- The fixed axle of a track roller that turns on it in oil. Sizes are from the roller's middle.
- Two bronze bushes, 35 mm bore when fitted, from 15 to 55.7 mm out on each side. The roller rests on them only from 15 to 37 mm.
- A collar on each end: bore 30 mm, 15 mm long, inner face at 56 mm. The frame rests on the collars, centred at 66.5 mm.
- Frame walls: inner faces at 72 mm, 8 mm thick, with a 15.5 mm hole for an M14 bolt. A shim of about 1 mm goes between axle and wall.
- Oil must be filled in after the seals are closed, reach the space between the bushes, and stay there.
- Load: 4.1 kN usually, 33 kN when one roller crosses a ridge.
- Mud outside the seals. 800 a year.

At 33 kN each bush passes on 16.5 kN, 40.5 mm inside the frame's support. That bends the axle with 668 N m, and a 35 mm journal sees about 160 MPa. Quenched and tempered 42CrMo4 carries this easily, and its surface can be induction hardened against the bronze.

The axle is turned from bar, and the journal ground to 34.92 mm, which leaves 0.08 mm for oil. The ends step down to 30.05 mm, so the collars press on and stop at the shoulders, 112 mm apart. The whole is 142 mm long and leaves 1 mm at each end for the shim.

Both ends are tapped M14, 31 mm deep. One of them is also the oil filler: a 7 mm bore runs on from it to a 5 mm cross hole in the middle. Below the bolt's thread the bore is tapped M8 × 1 for a taper plug, so the oil stays in when the bolt is out.

The model, in CadQuery:

```python
"""Roller axle."""

import cadquery as cq

ROLLER_HALF = 56
ROLLER = dict(half=ROLLER_HALF, journal=35, bush=42, seat=(15, 37), flange=48, chamber=60, seal=(50, 73, 19), floor=56, cup=83, bolt=14)
AXLE_END_D = 30
COLLAR_L = 15
RUNNING = 0.08
PRESS = 0.05
AXLE_THREAD, OIL_WAY_D, CROSS_HOLE_D = 31, 7, 5
AXLE_PLUG_D = 8
AXLE_PLUG_TAPPED = 48
METRIC = {8: (1.25, 9, 13, 5.3, 6.8, 13, 6), 10: (1.5, 11, 16, 6.4, 8.4, 16, 8), 12: (1.75, 13.5, 18, 7.5, 10.8, 18, 10),
          14: (2, 15.5, 21, 8.8, 12.8, 21, 12), 20: (2.5, 22, 30, 12.5, 18, 30, 17), 24: (3, 26, 36, 15, 21.5, 36, 19)}


def tapped_hole(body, end, d, depth):
    """A blind tapped hole in an end face: the thread, then three pitches of core hole."""
    pitch = METRIC[d][0]
    return (
        body.faces(end).workplane().hole(d - pitch, depth + 3 * pitch)
        .faces(end).workplane().hole(d, depth)
    )


def axle_half(wheel):
    return wheel["floor"] + COLLAR_L


wheel = ROLLER

half = axle_half(wheel)
journal, end = (wheel["journal"] - RUNNING) / 2, (AXLE_END_D + PRESS) / 2

ends = cq.Workplane("XY").cylinder(2 * half, end).faces("|Z").edges().chamfer(1)
shaft = (
    cq.Workplane("XY")
    .cylinder(2 * wheel["floor"], journal)
    .faces("|Z").edges().chamfer(0.5)
    .union(ends)
)

for side in (">Z", "<Z"):
    shaft = tapped_hole(shaft, side, wheel["bolt"], AXLE_THREAD)

shaft = (
    shaft
    .faces(">Z").workplane().hole(OIL_WAY_D, half + OIL_WAY_D)
    .faces(">Z").workplane().hole(AXLE_PLUG_D, AXLE_PLUG_TAPPED)
    .cut(cq.Workplane("YZ").circle(CROSS_HOLE_D / 2).extrude(wheel["journal"], both=True))
)

result = shaft
```
